We need the clear cover over the legend plate of a panel switch. Take the legend's front face as z = 0 and the knob's axis as centre.

The cover lies inside the frame's rim, 45.6 x 45.6 with 3.3 corner radii, and should finish flush with it at z = 1.6. Through its middle stands the frame's collar, Ø24, with a round key of Ø3.4 centred 12.2 above the axis.

Two hooks, 6 wide, stand left and right on the collar. Their barbs reach out to radius 12.5. The barbs' undersides start at z = 0.9 and slope outward at 45° to z = 1.4. They must hold the cover, yet let it go when a screwdriver lifts it through a 6 mm gap at the bottom of the collar. Indoor use, 100,000 a year.

The legend must be readable and the edge must survive a screwdriver, so the window is moulded in polycarbonate rather than a brittle clear plastic.

It is 1.6 mm thick, to finish flush, and 45.3 mm square, which leaves 0.15 mm a side at the rim. The keyhole has the same play round the collar and its key, so the window fits only one way up.

A full 1.6 mm at the hole would foul the barbs. A ring 0.6 mm deep, out to radius 14, leaves a lip 1 mm thick. The barbs' slopes pass the lip's edge at about z = 1.05, so they hold it with some 0.05 mm of play. As the slopes are at 45°, lifting the lip pushes the hooks inward and frees the window. The outer front edge has a 0.3 mm chamfer.

The part in CadQuery (millimetres):

```python
"""Window."""

import cadquery as cq

PLAY = 0.15  # a side, at the frame's rim and round its collar and key
PLATE, PLATE_R = 48, 4.5
RIM = 1.2
EDGE_R = 0.6
WINDOW_T = 1.6
COLLAR_D, KEY_D, KEY_Y = 24, 3.4, 12.2
RING, RING_DEPTH = 2, 0.6  # sunk ring round the window's hole


def plate(thickness, inset=0):
    side = PLATE - 2 * inset
    return (
        cq.Workplane("XY")
        .box(side, side, thickness, centered=(True, True, False))
        .edges("|Z")
        .fillet(PLATE_R - inset)
    )


def keyhole(depth, grow=0):
    collar = cq.Workplane("XY").circle(COLLAR_D / 2 + grow).extrude(depth)
    key = cq.Workplane("XY").center(0, KEY_Y).circle(KEY_D / 2 + grow).extrude(depth)
    return collar.union(key)


window = (
    plate(WINDOW_T, RIM + PLAY)
    .faces(">Z")
    .edges()
    .chamfer(EDGE_R / 2)
    .cut(keyhole(WINDOW_T, PLAY))
    .cut(keyhole(RING_DEPTH, RING).translate((0, 0, WINDOW_T - RING_DEPTH)))
)

result = window
```
